A moulded plastic housing is screwed to the sloping face of a cast frame on a surveying instrument. Cables pass between the two, and rain and dust must not.

Datum: the middle of the four screws.
- Screws: M3, at ±59 mm across and ±20 mm up the face
- Round each screw a 5.4 mm foot on the housing bears on the frame and keeps the two faces 0.7 mm apart
- The frame's sealing rim is about 3 mm wide, with its outer edge about 129 × 65 mm and its middle 0.5 mm above the datum; corners are rounded by about 4 mm
- Water must not creep in along the screws either
- The middle stays open for cables and plugs
- The housing comes off for service
- 4,000 a year

The feet fix the gap at 0.7 mm, so the material must be soft enough to close there under four small screws. Foam 1 mm thick is squeezed by 30 percent.

The gasket is a closed frame, 2.6 mm wide, which follows the 3 mm rim and lies 0.1 mm inside a 129 × 64.5 mm outline. Everything inside it is open for the cables.

At each screw it widens into a 10 mm square pad with a 5.8 mm hole. The foot passes through with 0.2 mm to spare all round, so it still meets the frame itself, and the foam round it seals the screw.

Flat foam of one thickness is cut on a steel-rule die. That is cheap at this number and copes with the narrow strip. The pads also help to locate the limp frame during assembly.

The model, in OpenSCAD:

```openscad
// Wedge gasket. It lies on the frame at z = 0, and y runs up the sloping face; the origin is 10 mm below the middle of the four screws.

$fn = 96;

GASKET_T = 1;
GASKET_W = 2.6;
WEDGE_BOLTS = [for (x = [-59, 59], y = [-10, 30]) [x, y]]; // the four screws, on the sloping face
REAR_COVER = [129, 64.5, 10.5];

eps = 1;

// A rounded rectangle centred on at, moved inward by inset.
module oblong(width, height, radius, at = [0, 0], inset = 0) {
    r = max(radius - inset, 0.3);
    translate(at)
        offset(r = r)
            square([width - 2 * (inset + r), height - 2 * (inset + r)], center = true);
}

module wedge_view(inset = 0) {
    oblong(REAR_COVER[0], REAR_COVER[1], 5, [0, REAR_COVER[2]], inset);
}

// A foam ring just inside an outline.
module gasket() {
    difference() {
        wedge_view(0.1);
        wedge_view(0.1 + GASKET_W);
    }
}

difference() {
    linear_extrude(GASKET_T)
        union() {
            gasket();
            for (at = WEDGE_BOLTS)
                oblong(10, 10, 2, at);
        }
    for (at = WEDGE_BOLTS)
        translate([at[0], at[1], -eps])
            cylinder(d = 5.8, h = GASKET_T + 2 * eps);
}
```
